A hydraulic arm stands on a steel pedestal. This part holds the three connectors where the plant's oil and current come in, under the pedestal's deck. Datum: x = 0 on the slewing axis, z = 0 at the pedestal's foot.

- Deck: 30 mm steel, underside at z = 150, edge 350 mm from the axis. The part hangs from it, with its outer face 310 mm from the axis.
- Two bulkhead unions, M22 × 1.5, at x = −25 and 35, z = 114. Lock nuts 30 mm across flats, 8 thick. Shanks reach 34 mm behind the outer face; heads stand out 22.
- One panel socket, M20 × 1.5, at x = 90, z = 114. Lock nut 27 mm across flats.
- Load: 1 kN in any direction at a connector, from someone standing on a hose.
- Outdoors, with rain and bark.
- Keep above z = 50.
- 40 a year.

The part is a bracket with three holes, so a flat plate of S355 is enough: cut to outline with its holes, welded under the deck by its top edge and painted.

It measures 180 × 70 × 10 mm, from x = −60 to 120 and from z = 80 to 150. A 1 kN pull straight out acts 36 mm below the weld. That is 36 N·m on 180 × 10² / 6 = 3,000 mm³, or 12 MPa. The 10 mm thickness leaves 24 mm of the unions' shanks behind the plate for the 8 mm nut and the hose.

The holes are 23 and 21 mm, 1 mm over the threads. At least 19 mm of steel remains beside each hole, so every lock nut seats fully. The heads end 332 mm from the axis, still under the deck's edge.

The model, in CadQuery:

```python
"""Inlet plate, drawn lying flat: x is as in the brief, y is the height above the pedestal's foot, and z runs from the outer face in toward the slewing axis."""

import cadquery as cq

PEDESTAL_H = 180
DECK_T = 30
WALL_H = PEDESTAL_H - DECK_T
INLET_PLATE = (-60, 120, 80, WALL_H)
INLET_T = 10
INLET_Z = 114
BULKHEADS, SUPPLY_PLUG, BULKHEAD_D, PLUG_D = (-25, 35), 90, 22, 20

x0, x1, y0, y1 = INLET_PLATE

result = (
    cq.Workplane("XY")
    .moveTo((x0 + x1) / 2, (y0 + y1) / 2)
    .rect(x1 - x0, y1 - y0)
    .extrude(INLET_T)
    .cut(
        cq.Workplane("XY")
        .pushPoints([(x, INLET_Z) for x in BULKHEADS])
        .circle((BULKHEAD_D + 1) / 2)
        .extrude(INLET_T)
    )
    .cut(
        cq.Workplane("XY")
        .moveTo(SUPPLY_PLUG, INLET_Z)
        .circle((PLUG_D + 1) / 2)
        .extrude(INLET_T)
    )
)
```
